This is the front end of an oil-filled thruster motor: it holds the shaft's front bearings and its seal, and closes the housing against the sea. From the housing's end face, positive toward the propeller, the 54 mm housing is bored 48 mm for 7 mm, narrows to 46 mm at -9.5, and has three countersunk M3 holes at -5 mm, 120° apart; the motor's winding starts at -16. Two 22 x 6 mm bearings stand side by side from -15 to -3 mm on a 10 mm shaft, a 22 x 7 mm seal goes in from outside, and a turning hub, 34 mm across, begins at 25.5 mm. The propeller gives 80 N of thrust either way: outward, this piece carries it; inward, a rear bearing in the housing does, after up to 0.2 mm of end float. The oil stands at up to 0.8 bar over the sea; make five a year.

Thrust and oil both push this piece out of the housing: 80 N plus 0.08 MPa x 1,662 mm² gives 213 N. Three radial M3 screws share that at 71 N each, so no outside flange is needed and the pod stays slim in the water flow.

The spigot copies the housing's stepped mouth. Its screw threads lie in the 48 mm part and the O-ring groove in the 46 mm part, so the ring goes in past the screw holes without touching them. The groove's 43 mm root leaves 1.5 mm for a 2 mm cord.

Inside, a 12 mm deep seat takes both bearings, and a shoulder at -3 mm stops them when the propeller pulls the shaft outward. The seal has its own seat in the nose. Outside, the cone falls from 54 to 36 mm and ends at 24 mm, 1.5 mm short of the hub.

It is turned from 6061: spigot and bearing seat in one chucking so that they run true, the nose in a second. A hard anodic coat protects it, and the spigot's diameters allow for its thickness. The bearing seat is drawn at its finished 21.99 mm and must be masked: the coat would close it by about 0.04 mm and squeeze the bearings.

The part in CadQuery (millimetres):

```python
"""Output cone."""

import math
import cadquery as cq

ANODISED = 0.08  # what the hard coat on both faces takes from a fit
POD_D = 54
STATOR_SEAT = 46
SPIGOT_L = 15
CONE_L = 24
WEB_BORE = 18
MOUTH_D = 48
MOUTH_L = 7
MOUTH_RAMP = 2.5
BEARING_D = 22
BEARING_W = 6
SEAL_W = 7
BEARING_SEAT = BEARING_D - 0.01
CONE_SCREW_Z = -5
CONE_ANGLES = (90, 210, 330)
THREADS = {3: 0.5}
EDGE = 0.5


def tapped(r, z, m, engaged):
    """A thread that runs two pitches past the screw's tip, in a hole three pitches deeper."""
    lead = THREADS[m]
    drill = (m - lead) / 2
    thread_end = r - engaged - 2 * lead
    drill_end = r - engaged - 5 * lead
    return (
        cq.Workplane("XZ", origin=(0, 0, z))
        .polyline([
            (r + 0.5, 0),
            (r + 0.5, m / 2),
            (thread_end, m / 2),
            (thread_end, drill),
            (drill_end, drill),
            (drill_end - drill / math.tan(math.radians(59)), 0),
        ])
        .close()
        .revolve(360, (0, 0, 0), (1, 0, 0))
    )


play = 0.05 + ANODISED
short = 0.2
seat_r = (STATOR_SEAT - play) / 2
mouth_r = (MOUTH_D - play) / 2
pod_r = POD_D / 2
bearing_r = BEARING_SEAT / 2
web_r = WEB_BORE / 2
seal_r = BEARING_D / 2
bearing_end = 2 * BEARING_W - SPIGOT_L
seal_start = CONE_L - SEAL_W

outside = [
    (seat_r - EDGE, -SPIGOT_L),
    (seat_r, -SPIGOT_L + EDGE),
    (seat_r, short - MOUTH_L - MOUTH_RAMP),
    (mouth_r, short - MOUTH_L),
    (mouth_r, 0),
    (pod_r - EDGE, 0),
    (pod_r, EDGE),
    (pod_r, 4),
    (18, CONE_L),
]
inside = [
    (bearing_r + EDGE, -SPIGOT_L),
    (bearing_r, -SPIGOT_L + EDGE),
    (bearing_r, bearing_end),
    (web_r + EDGE, bearing_end),
    (web_r, bearing_end + EDGE),
    (web_r, seal_start - EDGE),
    (web_r + EDGE, seal_start),
    (seal_r, seal_start),
    (seal_r, CONE_L - EDGE),
    (seal_r + EDGE, CONE_L),
]
cone = (
    cq.Workplane("XZ")
    .polyline([*outside, *reversed(inside)])
    .close()
    .revolve(360, (0, 0, 0), (0, 1, 0))
)

groove = (
    cq.Workplane("XY", origin=(0, 0, -13))
    .circle(POD_D / 2)
    .circle((STATOR_SEAT - 3) / 2)
    .extrude(13 - 10.35)
)
cone = cone.cut(groove)

screw_hole = tapped(MOUTH_D / 2, CONE_SCREW_Z, 3, 5)
for angle in CONE_ANGLES:
    cone = cone.cut(screw_hole.rotate((0, 0, 0), (0, 0, 1), angle))

result = cone
```
